Design the top of a ventilated indoor transformer case. It must shed water dripping from pipes above, and let warm air out beneath its front and rear edges.

Take the centre of the case at the top of its side walls as datum. The walls' outer faces are 529.5 mm apart; the outer faces of the front and rear covers are 378 mm apart. Each wall has two M6 threads at ±133 mm front to rear, 19.5 mm down. Lifting holes in the walls begin 46.5 mm down and must stay clear. The air lips inside the front and rear openings reach up to 42 mm below datum.

A grille will be welded underneath, with flat flanges 228 to 245 mm either side of centre and 168 mm long. An electrician removes the lid with one spanner. There is no load beyond handling. Quantity: 400 a year.

The lid is a shallow pan that drops over the walls, so no upward-facing joint lies above the coils. At 400 a year a drawing die does not pay; I cut 1.5 mm DC01 by laser and fold four skirts.

Outside it measures 533 × 381 mm. That leaves 0.25 mm a side over the walls, for bends and powder. The front and rear skirts hang just outside the cover faces, so drips fall outside the case.

Skirts 42 mm deep end 40.5 mm below the wall tops. That hides the inner ends of the air lips from the side, to within about 2 mm, and stays 6 mm above the lifting holes. The long skirts lap the ends of the short ones, with a 0.3 mm seam, so the corners need no weld.

Four 8 mm holes take the M6 screws from the sides. The top has no holes at all. Powder coating waits until the grille is welded on.

CAD program (CadQuery, mm):

```python
"""Lid."""

import cadquery as cq

WIDTH, DEPTH, HEIGHT = 533, 381, 813  # of the whole case, over the lid; HEIGHT and LID_SCREW_Z are from the floor
SKIN_T = 1.5  # every fold has an inside radius of the sheet's thickness
LID_SKIRT, LID_RELIEF, LID_SEAM = 42, 3.5, 0.3
LID_SCREW_Y, LID_SCREW_Z = 133, 792
SCREW_HOLE = 8


def strip(plane, x, depth, t):
    """Section of a bent sheet: a top from -x to x with a skirt folded down at each end."""
    r = 2 * t  # outside radius of the folds
    return (
        cq.Workplane(plane)
        .moveTo(x, -depth)
        .lineTo(x, -r)
        .tangentArcPoint((-r, r))
        .lineTo(-x + r, 0)
        .tangentArcPoint((-r, -r))
        .lineTo(-x, -depth)
        .lineTo(-x + t, -depth)
        .lineTo(-x + t, -r)
        .tangentArcPoint((t, t))
        .lineTo(x - r, -t)
        .tangentArcPoint((t, -t))
        .lineTo(x - t, -depth)
        .close()
    )


def make_lid():
    """Origin in the middle of the top face, 1.5 above the tops of the side walls."""
    x, y = WIDTH / 2, DEPTH / 2
    lid = strip("YZ", y, LID_SKIRT, SKIN_T).extrude(x - LID_RELIEF, both=True)
    lid = lid.union(strip("XZ", x, LID_SKIRT, SKIN_T).extrude(y - LID_RELIEF, both=True))

    # the long skirts lap the short ones at the corners
    skirts = cq.Workplane("XY", origin=(0, 0, -LID_SKIRT))
    long_skirts = (
        skirts.rarray(1, DEPTH - SKIN_T, 1, 2)
        .rect(WIDTH, SKIN_T)
        .extrude(LID_SKIRT - LID_RELIEF)
    )
    short_skirts = (
        skirts.rarray(WIDTH - SKIN_T, 1, 2, 1)
        .rect(SKIN_T, DEPTH - 2 * (SKIN_T + LID_SEAM))
        .extrude(LID_SKIRT - LID_RELIEF)
    )
    lid = lid.union(long_skirts).union(short_skirts)

    screw_holes = (
        cq.Workplane("YZ", origin=(0, 0, LID_SCREW_Z - HEIGHT))
        .rarray(2 * LID_SCREW_Y, 1, 2, 1)
        .circle(SCREW_HOLE / 2)
        .extrude(x, both=True)
    )
    return lid.cut(screw_holes)


result = make_lid()
```
